Upper side panel over the engine bay of a shipborne unmanned helicopter. Technicians take it off often. Positions are aft of the mast and above deck, in mm.

- The body's outer surface is given. At −640, −420 and −210 its half width is 296, 322 and 334, and its crown is at 938, 1018 and 1050.
- Neighbouring panels meet this one at −640 and −210, at height 745, and along the top 160 from the centre plane.
- M4 nuts behind it: (−622; 765, 865) and (−228; 826, 940).
- A strip behind the lower seam takes 3.5 mm tapping screws at height 765: −485, −370, −258.
- Fresh air for cooling, 0.3 m³/s, comes in through this panel at under 15 m/s. A duct to the fans and a spray grille will follow its openings.
- Sun, salt, knocks from tools. 12 a year.

The surface curves both ways, which rules out folded sheet. At 12 a year an injection mould would never pay. Vacuum forming needs one simple tool, so the panel is 2 mm polycarbonate, tough enough for dropped tools and painted against sun.

After forming it is trimmed 0.5 mm inside each seam line, which leaves 1 mm between panels for tolerance and heat.

Two openings let the air in: a scoop of about 83 cm² low at the front, and a long slanted inlet of about 161 cm² above it. 0.3 / 0.0244 gives 12 m/s, inside the limit. Splitting the area keeps a band of panel between them. All their corners have a 4 mm radius, so that cracks don't start there, and a router cuts them.

Four 4.5 mm holes take the M4 screws and three of 3.9 mm the tapping screws, drilled in a jig. With seven screws the panel is off quickly.

The model, in CadQuery:

```python
"""Port cowl."""

import math
import cadquery as cq

CLEAR = 4.5
TAPPING_CLEAR = 3.9
SKIN_ROWS = [
    (-1122, 28, 558, 586, 614, 2, 2),
    (-1105, 64, 528, 586, 650, 2, 2),
    (-1060, 112, 496, 590, 700, 2.1, 2.1),
    (-980, 168, 466, 598, 758, 2.4, 2.3),
    (-850, 232, 434, 612, 830, 3, 2.5),
    (-640, 296, 402, 632, 938, 3.4, 2.7),
    (-420, 322, 404, 650, 1018, 3.3, 3),
    (-210, 334, 416, 662, 1050, 2.9, 3.2),
    (50, 336, 424, 668, 1060, 2.7, 3.2),
    (330, 326, 426, 672, 1050, 2.6, 3.1),
    (620, 294, 432, 674, 998, 2.4, 2.8),
    (900, 230, 458, 674, 906, 2.2, 2.4),
    (1200, 136, 540, 672, 806, 2, 2.1),
    (1500, 72, 602, 670, 750, 2, 2),
    (1880, 58, 606, 666, 728, 2, 2),
    (2120, 60, 602, 665, 730, 2, 2),
    (2200, 57, 606, 665, 726, 2, 2),
    (2250, 46, 619, 665, 711, 2, 2)]
TUMBLEHOME = 0.26             # how far the upper flanks lean in
WALL = 2
SEAM = 0.5
STATIONS = (-640, -210)
SPINE_X, WAIST_Z = 160, 745      # seams beside the top covers, above the gills
SCOOP = [(-606, 803), (-482, 798), (-400, 840), (-472, 880)]
UPPER_INLET = [(-600, 884), (-475, 899), (-300, 927), (-252, 962), (-262, 990), (-429, 965), (-600, 902)]
SEAM_SCREWS = [(y, 765) for y in (-485, -370, -258)]
TAB_SCREW = 18
TABS = [(STATIONS[0] + TAB_SCREW, z) for z in (765, 865)] + [(STATIONS[1] - TAB_SCREW, z) for z in (826, 940)]


def between(rows, y):
    """The row at y, on curves that pass through the given ones and never overshoot them."""
    k = min(max(sum(r[0] <= y for r in rows) - 1, 0), len(rows) - 2)

    def rate(j, i):
        return (rows[j + 1][i] - rows[j][i]) / (rows[j + 1][0] - rows[j][0])

    def slope(j, i):
        p, q = rate(max(j - 1, 0), i), rate(min(j, len(rows) - 2), i)
        return 2 * p * q / (p + q) if p * q > 0 else 0

    h = rows[k + 1][0] - rows[k][0]
    t = (y - rows[k][0]) / h
    return [(1 + 2 * t) * (1 - t) ** 2 * rows[k][i] + t * (1 - t) ** 2 * h * slope(k, i)
            + t * t * (3 - 2 * t) * rows[k + 1][i] + t * t * (t - 1) * h * slope(k + 1, i)
            for i in range(1, len(rows[0]))]


def skin_point(y, angle):
    """angle runs from the widest line to port (0) over the crown (90)."""
    half, low, mid, top, above, below = between(SKIN_ROWS, y)
    c, s = math.cos(math.radians(angle)), math.sin(math.radians(angle))
    power = above if s > 0 else below
    r = (abs(c) ** power + abs(s) ** power) ** (-1 / power)
    lean = TUMBLEHOME * math.tanh(3.5 * (above - 2)) * (r * s) ** 2 * (s > 0)
    return cq.Vector(half * r * c * (1 - lean), y, mid + r * s * (top - mid if s > 0 else mid - low))


def skin_normal(y, angle):
    along = skin_point(y + 0.5, angle) - skin_point(y - 0.5, angle)
    around = skin_point(y, angle + 0.1) - skin_point(y, angle - 0.1)
    return along.cross(around).normalized()


def under_skin(y, angle, depth):
    """A point of the section at y that lies so deep under the skin."""
    n = skin_normal(y, angle)
    return skin_point(y, angle) - cq.Vector(n.x, 0, n.z) * (depth / (1 - n.y ** 2))


def skin_angle(y, z):
    """The angle of the port flank at a height."""
    low, high = -90, 90
    for _ in range(30):
        middle = (low + high) / 2
        low, high = (middle, high) if skin_point(y, middle).z < z else (low, middle)
    return low


def skin_section(y, depth):
    points = [under_skin(y, a, depth) for a in range(-90, 270, 6)]
    return cq.Wire.assembleEdges([cq.Edge.makeSpline(points, periodic=True, parameters=list(range(61)))])


def hull(y0, y1, depth=0):
    """The body from y0 to y1, so deep under the skin."""
    count = max(round((y1 - y0) / 36), 6)
    sections = [skin_section(y0 + (y1 - y0) * (k / count), depth) for k in range(count + 1)]
    return cq.Workplane(obj=cq.Solid.makeLoft(sections))


def window(points, radius=4):
    """A routed opening in the port flank."""
    return cq.Workplane("YZ").polyline(points).close().extrude(400).edges("|X").fillet(radius)


def screw_hole(d, y, z, depth=4):
    """A hole square to the port flank."""
    angle = skin_angle(y, z)
    n = skin_normal(y, angle)
    plane = cq.Plane(origin=skin_point(y, angle) + n * 2, normal=n)
    return cq.Workplane(plane).circle(d / 2).extrude(-(depth + 2))


x0, x1 = SPINE_X + SEAM, 400
y0, y1 = STATIONS[0] + SEAM, STATIONS[1] - SEAM
z0, z1 = WAIST_Z + SEAM, 1200

trim = cq.Workplane("XY").box(x1 - x0, y1 - y0, z1 - z0, centered=False).translate((x0, y0, z0))

cowl = (
    hull(y0 - 10, y1 + 10)
    .intersect(trim)
    .cut(hull(y0 - 20, y1 + 20, WALL))
    .cut(window(SCOOP))
    .cut(window(UPPER_INLET))
)

for y, z in TABS:
    cowl = cowl.cut(screw_hole(CLEAR, y, z))
for y, z in SEAM_SCREWS:
    cowl = cowl.cut(screw_hole(TAPPING_CLEAR, y, z))

result = cowl
```
